A prosthetic hand reads muscle signals through two metal studs, which carry a small amplifier board just outside the socket. Sweat must not reach the board. Design its removable enclosure.

Datum: underside of the board, z = 0; x = 0 on the board's centre line; y = 0 midway between the studs.
- Board 13 × 23 × 0.8 mm, corner radius 2 mm, centred at y = 3.
- Studs at x = -3.2, y = ±5. Their ends, the highest points, stand at z = 3.8.
- The board rests on a soft pad. Round the edge the pad is stepped down by 0.5 mm, and the step starts 0.6 mm inside the board's outline.
- A cable plug enters at the +y end, centred on x = 0. Leave at least 5 × 3 mm open above the board.
- It comes off and goes back on by hand, with no loose fasteners.
- Salt sweat and body warmth all day; no outside load.
- 500 a year.

The enclosure must seal and stay on without loose fasteners, so it holds itself by stretch. That calls for silicone, pressed in a mould.

The inside matches the board, 13 × 23 mm, and is 3.9 mm high, which clears the studs by 0.1 mm. The walls and roof are 0.8 mm. The top edge is rounded by the same 0.8 mm, so the wall stays even round the corner.

At the bottom a lip 0.7 mm thick reaches 0.6 mm in under the board. It lies in the pad's step, where the board traps it. A lip of 0.5 mm would be only as thick as the step is deep, so nothing would squeeze it and sweat could creep past. At 0.7 mm, board and pad press it by 0.2 mm. Its opening is 11.8 × 21.8 mm, so its rim stretches by about 6% to pass the board; the same stretch lets it strip off the mould's core.

The plug's mouth is 5.3 mm wide and runs from the board's top face to the roof. It is the one place that isn't closed by the hood alone, and the plug doesn't fill it either: round a plug of 5 × 3 mm the mouth, 3.1 mm high, leaves 0.15 mm on each side and 0.1 mm in height, and sweat can creep in. The mouth can't be made small enough to grip the plug itself, as 5 × 3 mm must stay open. So the cable's designer is asked to give the plug a soft silicone collar where it passes the wall, 5.6 × 3.4 mm outside. That is 0.3 mm more than the mouth each way, so the mouth stretches round it and grips it. He or she is also asked to fill the wires' entry into the plug with neutral-cure silicone. Both cure before the plug goes in, so that they don't bond to the hood, and stay on the plug, which is pulled out before the hood comes off. The model below is of the hood alone; collar and filling are parts of the cable, and the hand isn't worn without them.

The part in FreeCAD (millimetres):

```python
"""Amplifier hood."""

import FreeCAD as App
import Part
from FreeCAD import Vector

AMP_W = 13
AMP_L = 23
AMP_T = 0.8
AMP_R = 2
AMP_SHIFT = 3
HOOD_ROOM, HOOD_WALL, HOOD_MOUTH_W, HOOD_LIP, HOOD_LIP_T = 3.9, 0.8, 5.3, 0.6, 0.7  # the lip is 0.2 thicker than the pad's step is deep


def slab(x, y, z):
    """A block between two values on each axis."""
    return Part.makeBox(x[1] - x[0], y[1] - y[0], z[1] - z[0], Vector(x[0], y[0], z[0]))


def both(size, middle=0.0):
    return middle - size / 2, middle + size / 2


def hood_block(wall, z):
    """A block with rounded upright edges, its sides a wall outside the board's edge."""
    block = slab(both(AMP_W + 2 * wall), both(AMP_L + 2 * wall, AMP_SHIFT), z)
    upright = [e for e in block.Edges if e.BoundBox.ZLength > 0.1]
    return block.makeFillet(AMP_R + wall, upright)


def make_amplifier_hood():
    """It is stretched over the board, to keep sweat from it and the nuts; its lip is pressed between the board's edge and the socket's pad."""
    hood = hood_block(HOOD_WALL, (-HOOD_LIP_T, HOOD_ROOM + HOOD_WALL))
    top = [e for e in hood.Edges if e.CenterOfMass.z > HOOD_ROOM]
    hood = hood.makeFillet(HOOD_WALL, top)
    hood = hood.cut(hood_block(0, (0, HOOD_ROOM)))
    hood = hood.cut(hood_block(-HOOD_LIP, (-HOOD_LIP_T, 0)))
    hood = hood.cut(slab(both(HOOD_MOUTH_W), (0, AMP_L), (AMP_T, HOOD_ROOM)))  # it grips a soft collar on the plug
    return hood.removeSplitter()


result = make_amplifier_hood()
Part.show(result)
```
